Needed: the rim under a rubber tyre on a robotic mower, two per machine and 6,000 a year. It carries half the weight, 66 N, and turns with up to 12 N m through wet grass and grit.

The datum is the inner face of a 2 mm aluminium plate, 206 mm across, that covers the rim's outboard side. A plastic disc outside it is held by eight 4 mm thread-forming screws on a 195 mm circle, which reach 12 mm past the datum.

The tyre's bore is 213.6 mm when relaxed and should be stretched by 2%. It reaches 42 mm inboard of the datum, and has eight inward keys, 6 mm wide and 1.3 mm high, which end 39 mm inboard of the datum. The disc holds its outboard side; nothing yet holds the other.

In the middle is a steel hub, a hexagon 22 mm across flats. It starts at the datum, runs 32 mm inboard and is pressed in from that side without play. Fixed parts of the mower begin 46 mm inboard, and within 20 mm of the axis at 35 mm.

Stretching 213.6 by 2% sets the tyre's seat at 218 across. The rest is a drum with a web, which moulds in PP-GF30 with one core from the inboard side.

A flange at the drum's inboard end, 234 across, stops the tyre from walking off. It ends 44.5 from the datum, inside the 46 allowed. Eight slots, 7 wide, take the tyre's keys, so the tyre can't creep round under torque.

The hub's socket is 25 deep and 22.5 across flats, with draft. A drafted hexagon alone would rattle, so twelve parallel ribs, 2 wide, stand on its flats and are crushed by 0.04 as the hub goes in. At 12 N m six of them push, 4.5 off the middle of their flats: 444 N each on 2 × 23 mm, or about 10 MPa.

The web is 2.5 thick. Eight ribs join socket and drum, and each carries a screw boss at the 195 circle.

The part in CadQuery (millimetres):

```python
"""Wheel rim, about z, which points outboard; the datum, the inner face of the aluminium plate, lies at z = -5."""

import math
import cadquery as cq

PIN_DRAFT = 0.6
WALL = 3.0
TYRE_Z = (-1, -47)
BEAD_R = 109
DISC_SCREW_R = 97.5
DISC_SCREWS = 8
PLATE_T = 2
HUB_AF = 22
HUB_Z = (-37, -WALL - PLATE_T)
HUB_RIB = (2, 4.5, 0.04)  # ribs in the rim's socket that grip the hub: wide, off the middle of each flat, crushed
RIM_KEYS, RIM_FLANGE_R, RIM_WALL = 8, 117, 2.5


def tan(degrees):
    return math.tan(math.radians(degrees))


def level(z):
    return cq.Workplane("XY", origin=(0, 0, z))


def post(x, y, d, z0, z1, draft):
    """A round post or core pin, d across at z0, that narrows by its draft toward z1 (widens, if negative)."""
    high = abs(z1 - z0)
    return cq.Solid.makeCone(d / 2, d / 2 - high * tan(draft), high,
                             cq.Vector(x, y, z0), cq.Vector(0, 0, math.copysign(1, z1 - z0)))


def core_pin(x, y, d, mouth, tip):
    """The drafted pin that forms a hole for a thread-cutting screw; it is d across at half its length."""
    return post(x, y, d + abs(tip - mouth) * tan(PIN_DRAFT), mouth, tip, PIN_DRAFT)


def corners(flats):
    """The diameter over the corners of a hexagon."""
    return 2 * flats / math.sqrt(3)


web, back, socket = -WALL - PLATE_T, TYRE_Z[1], HUB_Z[0] + 7

rim = (
    cq.Workplane("XZ")
    .polyline([(0, web), (BEAD_R - 0.2, web), (BEAD_R + 0.2, back), (RIM_FLANGE_R, back),
               (RIM_FLANGE_R + 0.1, back - RIM_WALL), (BEAD_R - 3.2, back - RIM_WALL),
               (BEAD_R - 3.7, web - RIM_WALL), (0, web - RIM_WALL)])
    .close()
    .revolve(360, (0, 0, 0), (0, 1, 0))
    # the bends between web and wall, inside and out
    .edges("%CIRCLE")
    .edges(cq.selectors.BoxSelector((-1, -1, web - RIM_WALL - 0.5), (1, 1, web + 0.5)))
    .fillet(1)
)

# hub boss
rim = rim.union(level(web - 1).polygon(6, corners(HUB_AF + 6.6)).extrude(socket - (web - 1), taper=PIN_DRAFT))

# spokes and screw posts
r0, r1 = HUB_AF / 2 + 2, BEAD_R - 2.5
spokes = (
    level(web - 1)
    .polarArray((r0 + r1) / 2, 0, 360, DISC_SCREWS)
    .rect(r1 - r0, 2.2)
    .extrude(-17, taper=0.6)
)
screws = cq.Workplane("XY").polarArray(DISC_SCREW_R, 0, 360, DISC_SCREWS)
posts = screws.eachpoint(lambda loc: post(0, 0, 8.6, web - 1, web - 19, 0.5).moved(loc))
pins = screws.eachpoint(lambda loc: core_pin(0, 0, 3.2, web + 1, web - 20).moved(loc))
rim = rim.union(spokes).union(posts).cut(pins)

# hub socket, widest at its inboard end
depth = (web + 1) - (socket - 1)
rim = rim.cut(
    level(socket - 1)
    .polygon(6, corners(HUB_AF + 0.5 + 2 * depth * tan(PIN_DRAFT)))
    .extrude(depth, taper=PIN_DRAFT)
)

wide, off, crush = HUB_RIB
face = HUB_AF / 2 - crush
grips = (
    cq.Workplane("XZ")
    .workplane(offset=off - wide / 2)
    .polyline([(face, web), (face, socket + 2), (face + 0.9, socket + 0.2), (face + 0.9, web)])
    .close()
    .extrude(wide)
    .mirror("XZ", union=True)
)
for k in range(6):
    rim = rim.union(grips.rotate((0, 0, 0), (0, 0, 1), 30 + 60 * k))

# key slots
keys = (
    level(web + 1)
    .polarArray(BEAD_R + 1.1, 180 / RIM_KEYS, 360, RIM_KEYS)
    .rect(5.8, 7)
    .extrude(back + 2.5 - (web + 1), taper=0.5)
)
rim = rim.cut(keys)

result = rim
```
